A robot's two shoulder servos are clamped between upright cross beams on a chest deck. This brace stands behind the beams and stiffens them fore and aft, one on each side.

- Datum: x backward from the hip axis, z up the spine.
- The deck's top face is at z 448, with M5 clearance holes at x 165 and 240.
- The top deck's underside is at z 566, with an M5 clearance hole at x 162.
- The rear beam's back face is at x 141.
- Screws come through both decks, from below and from above.
- Three arm leads of 9, 6 and 6 mm pass through sideways, near x 174, z 487. Another lead may need tying up.
- Each brace should bear 80 N m, the peak of one shoulder, about the cross axis.
- Space behind is free to x 280. Four pieces a year.

Screws arrive through both decks, so the brace needs threads in its edges. That sets the thickness: 10 mm leaves 2.5 mm of metal on each side of an M5 thread. I mill it from 6061-T6 in two set-ups and drill the edge holes in a jig.

It fills the 118 mm between the decks, and its front edge lies against the beam. The two foot screws are 24 and 99 mm behind that edge. If 80 N m tips the brace about it, the rear screw is pulled with about 760 N, which an M5 bears easily.

Three windows leave a frame with ribs. The front one, 37 × 66 mm, is upright and lets the arm leads through with room for their plugs to be threaded. A 12 mm eye near the rear edge takes a cable tie.

The model, in OpenSCAD:

```openscad
// Gusset, drawn flat: x is the brief's x, y is the brief's z, and z = 0 is the middle of its thickness.

$fn = 96;
eps = 0.01;

M5 = 5;
M5_PITCH = 0.8;
M5_DEPTH = 14;

DECK_Z = 440;
DECK_T = 8;
BEAM_Z = DECK_Z + DECK_T;
BEAM_TOP = 566;
GUSSET_T = 10;
GUSSET_FOOT = [165, 240];
GUSSET_HEAD = 162;
GUSSET_OUTLINE = [[141, 448], [252, 448], [258, 500], [256, 545], [232, 566], [141, 566]];
GUSSET_WINDOWS = [
    [[202, 552], [228, 548], [226, 508], [210, 512]],
    [[204, 498], [244, 494], [222, 472]],
    [[153, 540], [190, 540], [190, 474], [153, 474]]
];

// Blind thread; the core hole goes three pitches further and ends in the drill's point.
module tap(m, pitch, depth) {
    r = (m - pitch) / 2;
    end = depth + 3 * pitch;
    rotate_extrude()
        polygon([
            [0, eps], [m / 2, eps], [m / 2, -depth], [r, -depth],
            [r, -end], [0, -end - r * tan(31)]
        ]);
}

// A closed polygon with all corners rounded.
module outline(points, r) {
    offset(r = r) offset(delta = -r) polygon(points);
}

difference() {
    linear_extrude(height = GUSSET_T, center = true)
        difference() {
            outline(GUSSET_OUTLINE, 3);
            for (window = GUSSET_WINDOWS)
                outline(window, 4);
            translate([242, 528]) circle(d = 12);  // cable tie eye
        }

    for (x = GUSSET_FOOT)
        translate([x, BEAM_Z, 0]) rotate([90, 0, 0]) tap(M5, M5_PITCH, M5_DEPTH);
    translate([GUSSET_HEAD, BEAM_TOP, 0]) rotate([-90, 0, 0]) tap(M5, M5_PITCH, M5_DEPTH);
}
```
